The wheels of our tracked robot are pairs of equal discs, and you are designing the disc. The wheel is 38 mm in diameter and rolls on the inside of a plastic track, whose guide horns run between the two discs, 18 mm apart.

In the centre goes a ball bearing, 10 mm outside and 4 mm wide, with an 11.6 x 0.8 mm flange that rests on the disc's outer face. Three M3 spacers, 4.7 mm hexagons, join the pair on a 9.4 mm radius at 120°. Their cap screws have 5.5 mm heads, which lie beside the bearing flange. One wheel may carry 64 N for a moment and turns at about 500 rpm. Keep it light: there are ten wheels on a robot of under 3 kg. That makes 10,000 discs a year, running in dust and carpet fluff.

Ten thousand flat, equal discs a year call for a progressive die. The disc is stamped from 1.9 mm aluminium 5052-H32. The bearing seat is then reamed, since it decides how true the wheel runs, and it is masked when the disc is anodised.

The seat is 9.99 mm for a light press. A 10.6 mm countersink on the outer face leads the bearing in, and the 11.6 mm flange still bears beyond it. At 32 N a disc, pressure in the 1.6 mm of seat left by the countersink is 32 / (10 × 1.6) = 2 MPa, so thin sheet is enough.

Three 3.2 mm holes take the spacer screws. On the given radius their heads clear the bearing flange by 0.85 mm. Between them, three windows with rounded corners take out weight and let fluff fall through. They leave a rim of about 4 mm for the track to roll on and full metal round each screw.

CAD program (CadQuery, mm):

```python
"""Wheel disc."""

from math import cos, radians, sin
import cadquery as cq

SHEET = 1.9
M3_CLOSE = 3.2
WHEEL_D = 38
WHEEL_SCREW_R = 9.4
SPACER_ANGLES = (0, 120, 240)
WINDOW_R = (9.2, 15)
BEARING_D = 10
BEARING_SEAT, SEAT_MOUTH = BEARING_D - 0.01, BEARING_D + 0.6  # undersize reamer and lead-in


def polar(r, angle, about=(0, 0)):
    return about[0] + r * cos(radians(angle)), about[1] + r * sin(radians(angle))


def rounded(corners):
    """A sketch from corners (x, y) or (x, y, radius)."""
    points = [c[:2] for c in corners]
    sketch = cq.Sketch().polygon(points + points[:1])
    for x, y, *radius in corners:
        if radius:
            corner = cq.selectors.NearestToPointSelector((x, y, 0))
            sketch = sketch.reset().vertices(corner).fillet(radius[0])
    return sketch.reset()


def wheel_window(angle):
    inner, outer = WINDOW_R
    return [(*polar(inner, angle - 17), 1.5), (*polar(outer - 0.6, angle - 23), 2), (*polar(outer + 0.4, angle), 9),
            (*polar(outer - 0.6, angle + 23), 2), (*polar(inner, angle + 17), 1.5)]


disc = cq.Workplane("XY").circle(WHEEL_D / 2).extrude(SHEET)
for angle in SPACER_ANGLES:
    disc = disc.cut(cq.Workplane("XY").placeSketch(rounded(wheel_window(angle + 60))).extrude(SHEET))

disc = (
    disc.faces(">Z").workplane(origin=(0, 0, SHEET))
    .cskHole(BEARING_SEAT, SEAT_MOUTH, 90)
    .faces(">Z").workplane(origin=(0, 0, SHEET))
    .polarArray(WHEEL_SCREW_R, 0, 360, 3)
    .hole(M3_CLOSE)
)

result = disc
```
